Cables in a mobile robot's base rise from the lower bay to the electronics through two steel plates, and this part guides them across. Measured down from the upper plate's top face, that plate is 4 mm thick with a 30 mm hole. The lower plate lies from 44 to 54 mm; at four of the six places it has a 32 mm hole on the same axis, at the other two a wide opening. A safety scanner looks out between the plates, so the part must keep the cables together and hide as little as possible. The bundle is up to 22 mm across and must not touch a cut edge. There is no load beyond the cables' own pull, and the place is dry and indoors. Each robot has six, which makes 900 a year.

The part is a plain sleeve with a flange, so one injection moulding in ABS does it, and 900 a year carries a simple tool. The flange, 35.6 mm across and 2 thick, rests on the upper plate. Below it the sleeve starts at 29.6 mm, which leaves 0.4 in the hole for adhesive.

It reaches 56 mm down, 2 mm past the lower plate's underside, so both cut edges are covered. Outside and bore narrow by about 1.1° a side toward the lower end, so the part leaves mould and core in one direction. The wall stays near 2 mm. At its narrowest the bore is 23.4 mm, enough for the 22 mm bundle. The scanner sees less than 30 mm of width. A 0.8 mm chamfer inside each mouth spares the cables' sheaths. The lower mouth needs it as much as the upper: the cables turn in over its inner edge from the lower bay, and a sharp one would chafe them. The mould's floor shapes that chamfer; with the 0.6 mm chamfer outside, 0.6 mm of the 2 mm wall stays flat.

The part in CadQuery (millimetres):

```python
"""Cable bush. It hangs in the upper plate, and takes cables across the scanners' slot."""

import cadquery as cq

BODY_Z = 252
MIDDLE_Z = 198
DUCT_D = 30
DUCT_BORE = 25.6
DUCT_TAPER = 1.1

r, bore, end = DUCT_D / 2 - 0.2, DUCT_BORE / 2, MIDDLE_Z - 2 - BODY_Z
points = [(bore, 2), (bore - DUCT_TAPER, end), (r - DUCT_TAPER, end), (r, 0), (r + 3, 0), (r + 3, 2)]

inner = cq.selectors.RadiusNthSelector(0)
outer = cq.selectors.RadiusNthSelector(-1)

result = (
    cq.Workplane("XZ")
    .polyline(points)
    .close()
    .revolve(360, (0, 0, 0), (0, 1, 0))
    .faces(">Z")
    .edges(inner)
    .chamfer(0.8)
    .faces("<Z")
    .edges(inner)
    .chamfer(0.8)
    .faces("<Z")
    .edges(outer)
    .chamfer(0.6)
)
```
